On a small guarded quadcopter the battery lies on an upper deck, held by a 10 mm wide strap. Design that deck. Dimensions are in mm from its centre, with y toward the tail.

Requirements:
- It rests on six standoffs with M2 threads at (±11.7, ±52) and (±24.2, 0).
- An action camera mount sits on top, using the two front standoffs and one more M2 screw at (0, -32.4).
- Four propeller guards, 58.8 across, stand at (±36.3, ±29.9). Their rims rise to the level of the deck and must not touch it.
- The pack is up to 30 wide and should be able to shift a few millimetres fore and aft for balance.
- Two 2.2 mm battery leads rise past the deck near (±3, 50).
- Radio and control boards below need air.
- A hand presses on the middle with 50 N.
- Carbon-fibre sheet cannot be had.

The guards draw most of this outline. Their rims have a radius of 29.4 mm, so the plate's edges follow arcs of 29.8 mm about the same axes and leave 0.4 mm. What remains is a narrow waist with a round lobe at each standoff.

The plate is routed from 1.6 mm glass-epoxy sheet. Under 50 N in the middle, with the two side standoffs taking 25 N each, the weakest section is the pair of strips beside a strap slot, about 9.4 mm wide together. They see 25 x 12.4 / (9.4 x 1.6² / 6), about 77 MPa, which the laminate carries easily.

The strap slots lie 22 mm apart and are 17 mm long, so a 10 mm strap can move 7 mm with the pack. A notch in the tail passes the battery leads, and narrow slots fore and aft vent the bay below.

The part in CadQuery (millimetres):

```python
"""Top plate."""

import math
import cadquery as cq

WHEELBASE = 94
ARM_ANGLE = 39.5  # from the cross axis
ROTOR_X = WHEELBASE / 2 * math.cos(math.radians(ARM_ANGLE))
ROTOR_Y = WHEELBASE / 2 * math.sin(math.radians(ARM_ANGLE))
POST_X, POST_Y, SIDE_POST_X = 11.7, 52, 24.2
POSTS = [(-POST_X, -POST_Y), (POST_X, -POST_Y), (-POST_X, POST_Y), (POST_X, POST_Y), (-SIDE_POST_X, 0), (SIDE_POST_X, 0)]
MOUNT_SCREW_Y = -32.4
M2_CLEAR = 2.2
TOP_T = 1.6
WAIST_R = 29.8  # the top plate's edges run round the rotors
NOTCH_X, NOTCH_Y = 3.5, 47.3
VENT_W, VENT_X = 1.7, 2.9
STRAP_SLOT_X, STRAP_SLOT_W, STRAP_SLOT_L = 11, 2.5, 17


def polar(radius, angle, origin=(0, 0)):
    return origin[0] + radius * math.cos(math.radians(angle)), origin[1] + radius * math.sin(math.radians(angle))


def corner(before, at, after):
    """Where the radius at a corner (x, y, radius) starts, passes its middle and ends."""
    here = cq.Vector(*at[:2])
    back, on = (cq.Vector(*before[:2]) - here).normalized(), (cq.Vector(*after[:2]) - here).normalized()
    half = back.getAngle(on) / 2
    reach = at[2] / math.tan(half)
    return here + back * reach, here + (back + on).normalized() * (at[2] / math.sin(half) - at[2]), here + on * reach


def rounded(corners):
    """A plate-thick solid inside corners (x, y, radius)."""
    bends = [corner(corners[k - 1], at, corners[(k + 1) % len(corners)]) for k, at in enumerate(corners)]
    outline = cq.Workplane("XY").moveTo(bends[-1][2].x, bends[-1][2].y)
    for start, middle, end in bends:
        outline = outline.lineTo(start.x, start.y).threePointArc(middle, end)
    return outline.close().extrude(TOP_T)


rotor, post, side = cq.Vector(ROTOR_X, ROTOR_Y), cq.Vector(POST_X, POST_Y), cq.Vector(SIDE_POST_X, 0)
touch = lambda at: rotor + (at - rotor).normalized() * WAIST_R
lobe_r, side_r = (post - rotor).Length - WAIST_R, (side - rotor).Length - WAIST_R
lobe_end = polar(lobe_r, 140, (POST_X, POST_Y))
notch = corner(lobe_end, (NOTCH_X, NOTCH_Y, 2), (0, NOTCH_Y))
waist_middle = touch((touch(side) + touch(post)) * 0.5)

# one quarter of the outline, mirrored both ways
plate = (
    cq.Workplane("XY")
    .lineTo(SIDE_POST_X + side_r, 0)
    .threePointArc(polar(side_r, 30, (SIDE_POST_X, 0)), touch(side))
    .threePointArc(waist_middle, touch(post))
    .threePointArc((POST_X, POST_Y + lobe_r), lobe_end)
    .lineTo(notch[0].x, notch[0].y)
    .threePointArc(notch[1], notch[2])
    .lineTo(0, NOTCH_Y)
    .close()
    .extrude(TOP_T)
    .mirror("YZ", union=True)
    .mirror("XZ", union=True)
)

# strap slots, straight vents and screw holes
plate = (
    plate.faces(">Z").workplane(origin=(0, 0, 0))
    .pushPoints([(STRAP_SLOT_X, 0), (-STRAP_SLOT_X, 0)])
    .slot2D(STRAP_SLOT_L, STRAP_SLOT_W, 90)
    .cutThruAll()
    .pushPoints([(VENT_X, 27), (-VENT_X, 27)])
    .slot2D(13, VENT_W, 90)
    .cutThruAll()
    .pushPoints([*POSTS, (0, MOUNT_SCREW_Y)])
    .hole(M2_CLEAR)
)

# bent vents
half, knee, slant = VENT_W / 2, (VENT_X, -15.3), 42
end = polar(7, slant, knee)
vent = rounded([
    (VENT_X - half, -28.7, 0.8),
    (VENT_X + half, -28.7, 0.8),
    (VENT_X + half, knee[1] - half * math.tan(math.radians(45 - slant / 2)), 0.5),
    (*polar(half, slant - 90, end), 0.8),
    (*polar(half, slant + 90, end), 0.8),
    (VENT_X - half, knee[1] + half * math.tan(math.radians(45 - slant / 2)), 1),
])
plate = plate.cut(vent).cut(vent.mirror("YZ"))

# three-cornered opening behind the notch
plate = plate.cut(rounded([(6, 43.6, 0.8), (0, 36, 1), (-6, 43.6, 0.8)]))

result = plate
```
